Ninety worms a year are needed for the joints and gripper of a robot's arm. Each meshes with bought bronze wheels of module 1.5, cut for a single-start right-handed worm of 18 mm pitch diameter. From the middle of the mesh, two 8 x 22 x 7 angular contact bearings stand from 17 to 24 mm on each side. On the motor's side an 8 mm lip seal runs from 24.5 to 28.5 mm, and a 62:1 gearmotor's tang, 3 mm thick, reaches in from 51.5 to 44.5 mm. The hardest-loaded joint puts 1,330 N of thrust and 2.3 N m on the worm at about 130 rpm. The arm must not sink when the motor stops. The mesh runs in oil or grease.

One start on 18 mm gives a lead angle of 4.8°. At the friction I expect, the worm is about 44% efficient and can't be driven back at rest, which holds the arm while it stands still. The margin is thin: shaking, or a friction below about 0.08, can let the worm creep. The 62:1 gearhead behind it holds what gets through, so it mustn't be swapped for one that turns back easily.

Steel against bronze needs a hard, smooth thread. I turn and thread 420 stainless, harden it to 48 HRC and grind the journals for bearings and seal. The steel also resists rust where water may get past a seal.

The thread is 24 mm long. A 12 mm shoulder at each end meets the bearing's inner ring and passes the thrust on. The motor's end runs on as a plain 8 mm journal to 51 mm, so the bearing can be pressed on along it and the seal slides over it. A slot 3.05 mm wide and 8.5 mm deep takes the tang. It passes torque but leaves room for small errors of alignment and length, so the thrust stays out of the gearmotor. Its bottom corners are rounded against cracks in hardening.

CAD program (FreeCAD, mm):

```python
"""Worm. One start, right-handed, with 20 degree flanks; the slot in its tail takes the gearmotor's tang."""

import math
import FreeCAD as App
import Part
from FreeCAD import Vector

FIT = 0.05  # the slot is so much wider than the tang
SNUG = 0.01  # a shaft is so much larger than the inner ring on it
LEAD = 0.5  # lead-in chamfer
B708 = (8, 22, 7)
MODULE = 1.5
SPIGOT_L = 26
JOINT_D = 64
WORM_D = 18
WORM_HALF = 12
WORM_SEAT = 17
WORM_END = WORM_SEAT + B708[2]
TANG = 3
BLOCK_END = JOINT_D / 2
MOUNT_END = BLOCK_END + SPIGOT_L


def outline(corners):
    """A closed outline in the XZ plane, from its corners (x, z)."""
    points = [Vector(x, 0, z) for x, z in corners]
    return Part.makePolygon(points + points[:1])


def turned(profile):
    """Revolves the corners (d, z) of a profile about the Z axis."""
    face = Part.Face(outline([(d / 2, z) for d, z in profile]))
    return face.revolve(Vector(0, 0, 0), Vector(0, 0, 1), 360)


WORM_TAIL, JOURNAL = -MOUNT_END + 7, B708[0] + SNUG
WORM = [
    (0, WORM_TAIL),
    (JOURNAL - 2 * LEAD, WORM_TAIL),
    (JOURNAL, WORM_TAIL + LEAD),
    (JOURNAL, -WORM_SEAT),
    (12, -WORM_SEAT),
    (12, -WORM_HALF),
    (WORM_D + 2 * MODULE, -WORM_HALF),
    (WORM_D + 2 * MODULE, WORM_HALF),
    (12, WORM_HALF),
    (12, WORM_SEAT),
    (JOURNAL, WORM_SEAT),
    (JOURNAL, WORM_END - LEAD),
    (JOURNAL - 2 * LEAD, WORM_END),
    (0, WORM_END),
]


def tang_slot():
    width, height = TANG + FIT, 17
    slot = Part.makeBox(10, width, height, Vector(-5, -width / 2, WORM_TAIL - height / 2))
    return slot.makeFillet(1.4, [e for e in slot.Edges if abs(e.Length - 10) < 1e-6])


lead, root, out = math.pi * MODULE, WORM_D / 2 - 1.25 * MODULE, WORM_D / 2 + MODULE + 0.5
half = lambda r: lead / 4 + (r - WORM_D / 2) * math.tan(math.radians(20))
section = outline([(root, -half(root)), (out, -half(out)), (out, half(out)), (root, half(root))])
helix = Part.makeLongHelix(lead, 8 * lead, WORM_D / 2, 0)
thread = Part.Wire(helix.Edges).makePipeShell([section], True, True)
thread.translate(Vector(0, 0, -4 * lead))

worm = turned(WORM).cut(thread).cut(tang_slot())

result = worm
Part.show(result)
```
